In a container substation, this terminal is used at three of the places where an earth conductor is bolted to the steelwork.

One is outside, on the flat rear face of the base rail, where the site crew bolt on a cable lug with an M12 bolt. It is exposed to rain, and the road limit allows at most 59 beyond that face. The other two are indoors, on steel strips 40 wide and 5 thick. They take copper links 40 or 50 wide, whose M12 bolts reach 11 or 12 into the terminal.

The contact face must still conduct after years without upkeep. Worst case is the full fault current of the 11 kV ring, 25 kA for 2 s.

Three per substation make 360 a year.

Paint would insulate the joint and bare mild steel would rust, so the terminal is stainless steel 304, left bare and welded to the painted steelwork. It is a plain disc with a thread, turned and tapped from bar.

The fault current sets the diameter. At 40, with the M12 hole taken off, 1,144 mm² remain, which gives 22 A/mm². In 2 s the steel then warms by (22 × 10⁶)² × 0.72 × 10⁻⁶ × 2 / (7,900 × 500), or about 175 K. A boss of 28 has less than half the area and would warm by some 900 K. The 40 face also supports the full width of the narrower link.

The height is 20. The thread runs right through, so bolts that reach 12 deep have 8 to spare before they meet the steel behind. It also lifts lug and link clear of the weld round the foot, and uses only a third of the room that the road limit leaves.

The part in build123d (millimetres):

```python
"""Earth boss. Left bare, for the lug M12 of the site's earth."""

from build123d import *

UP = (0, 0, 1)
SITE_EARTH_D, SITE_EARTH_H = 40, 20  # on the rear base rail, and on each earth strip for the boards' links


def bosses(d, places, way, length, mode=Mode.ADD):
    with Locations([facing(p, way) for p in places]):
        Cylinder(d / 2, length, align=(Align.CENTER, Align.CENTER, Align.MIN), mode=mode)


def facing(at, way):
    """The place at a point, with its z axis along a way."""
    return Plane(origin=at, z_dir=way).location


with BuildPart() as p:
    bosses(SITE_EARTH_D, [(0, 0, 0)], UP, SITE_EARTH_H)
    Hole(6)

result = p.part
```
